Video from a small indoor quadcopter goes out at 5.8 GHz to goggles with circularly polarised antennas. This part is the upper, live half of a three-loop antenna that radiates all round. Datum: the stalk's centre line, z 0 at the shoulder under its tip; angles from the stalk's width direction.
- The tip is circuit board, 1.8 mm wide, 0.8 mm thick and 1.3 mm high, plated on both faces.
- Three solder pads, 1.2 mm radially by 1.6 mm, face up at z -2.1, radius 13.3 mm, at -25.6, 94.4 and 214.4 degrees. From each, an arm 13.3 mm long closes the loop to the centre.
- The wavelength is 51.7 mm, and each closed loop should come near it.
- Room: 30 mm across, up to z 10.
- Every piece must have the same shape without adjustment by hand.
- It may be landed on. 30,000 a year.

Bent wire would need three pieces and a jig to hold their angles. I stamp all three lobes with their hub from one 0.4 mm sheet of brass C260 and fold them up, so the tool sets the shape every time. Gold plating follows.

Each lobe is a strip 0.8 mm wide, tilted 34 degrees, all leaning the same way round, which gives the circular polarisation. It leaves the hub, turns through a 12 mm bow and comes down to a flat foot 1.3 mm long. The folds at hub and foot are parallel and of equal angle, so the foot lies flat on its pad 2.1 mm below.

From centre to foot the strip measures about 34 mm. With the 13.3 mm arm the loop is 47 mm, a little under the wavelength, so tuning must be measured.

A slot of 2.0 x 0.9 mm keys the hub on the tip. The lobes rise about 6 mm and span 28 mm. A landing on them will bend them, but the brass can be bent back.

CAD program (build123d, mm):

```python
"""Antenna lobes. Three lobes, folded up from a small hub; each ends in a flat foot."""

from math import cos, radians, sin
from build123d import *

PCB_T = 0.8
TIP_W = 1.8
LOBES, STRIP_T, STRIP_W, BEND_R, ANTENNA_TURN = 3, 0.4, 0.8, 0.5, -18
LOBE_TILT, LOBE_REACH, LOBE_TOP, LOBE_R, CORNER_R, ROOT_Y, FOOT_L = 34, 13.2, 9.6, 12, 0.9, 2.0, 1.3
HUB_GAP = 2.5
TOP_HUB_R = 1.8
HUB_PLAY, HUB_SLOT_R = 0.1, 0.2  # the slot keys the lobes on the stalk's tip
LOBE_DROP = (HUB_GAP - STRIP_T) / sin(radians(LOBE_TILT))  # along the lobe, down to its foot
FOOT_Y = ROOT_Y - LOBE_DROP * cos(radians(LOBE_TILT))
UP = (Align.CENTER, Align.CENTER, Align.MIN)


def rounded(corners, plane=Plane.XY):
    """A polygon; a third number is the radius of that corner."""
    area = sum(a[0] * b[1] - a[1] * b[0] for a, b in zip(corners, corners[1:] + corners[:1]))
    face = Face(Wire.make_polygon([c[:2] for c in (corners if area > 0 else corners[::-1])]))
    for x, y, r in (c for c in corners if len(c) == 3):
        face = face.fillet_2d(r, [face.vertices().sort_by_distance((x, y, 0))[0]])
    return plane * face


def both_sides(half):
    return half + [(-c[0], *c[1:]) for c in reversed(half)]


def hub_slot(width):
    """Corners of a slot for that width of the stalk."""
    x, y = width / 2 + HUB_PLAY, (PCB_T + HUB_PLAY) / 2
    return both_sides([(x, -y, HUB_SLOT_R), (x, y, HUB_SLOT_R)])


def lobe_outline(root, foot):
    """A lobe in its own plane, from root on its leg round to foot on its bow."""
    h = STRIP_W / 2
    return [(h, root), (h, LOBE_TOP - h, CORNER_R - h), (LOBE_REACH - h, LOBE_TOP - h, LOBE_R - h), (LOBE_REACH - h, foot),
            (LOBE_REACH + h, foot), (LOBE_REACH + h, LOBE_TOP + h, LOBE_R + h), (-h, LOBE_TOP + h, CORNER_R + h), (-h, root)]


tilt, outer = radians(LOBE_TILT), BEND_R + STRIP_T
slope = Plane((0, ROOT_Y + outer * sin(tilt), outer * (1 - cos(tilt))), x_dir=(1, 0, 0), z_dir=(0, -sin(tilt), cos(tilt)))
foot_z = STRIP_T - HUB_GAP
section = lambda x, y, z: rounded([(x - STRIP_W / 2, z), (x + STRIP_W / 2, z), (x + STRIP_W / 2, z + STRIP_T), (x - STRIP_W / 2, z + STRIP_T)], Plane.XZ.offset(-y))
with BuildPart(mode=Mode.PRIVATE) as lobe:
    extrude(section(0, ROOT_Y, 0), ROOT_Y - 1)
    revolve(section(0, ROOT_Y, 0), Axis((0, ROOT_Y, outer), (1, 0, 0)), LOBE_TILT)
    extrude(rounded(lobe_outline(0, -LOBE_DROP), slope), STRIP_T)
    revolve(section(LOBE_REACH, FOOT_Y, foot_z), Axis((0, FOOT_Y, foot_z + outer), (1, 0, 0)), LOBE_TILT)
    extrude(section(LOBE_REACH, FOOT_Y, foot_z), FOOT_L)
with BuildPart() as part:
    Cylinder(TOP_HUB_R, STRIP_T, align=UP)
    with PolarLocations(0, LOBES, ANTENNA_TURN):
        add(lobe.part)
    extrude(rounded(hub_slot(TIP_W)), STRIP_T, mode=Mode.SUBTRACT)

result = part.part
```
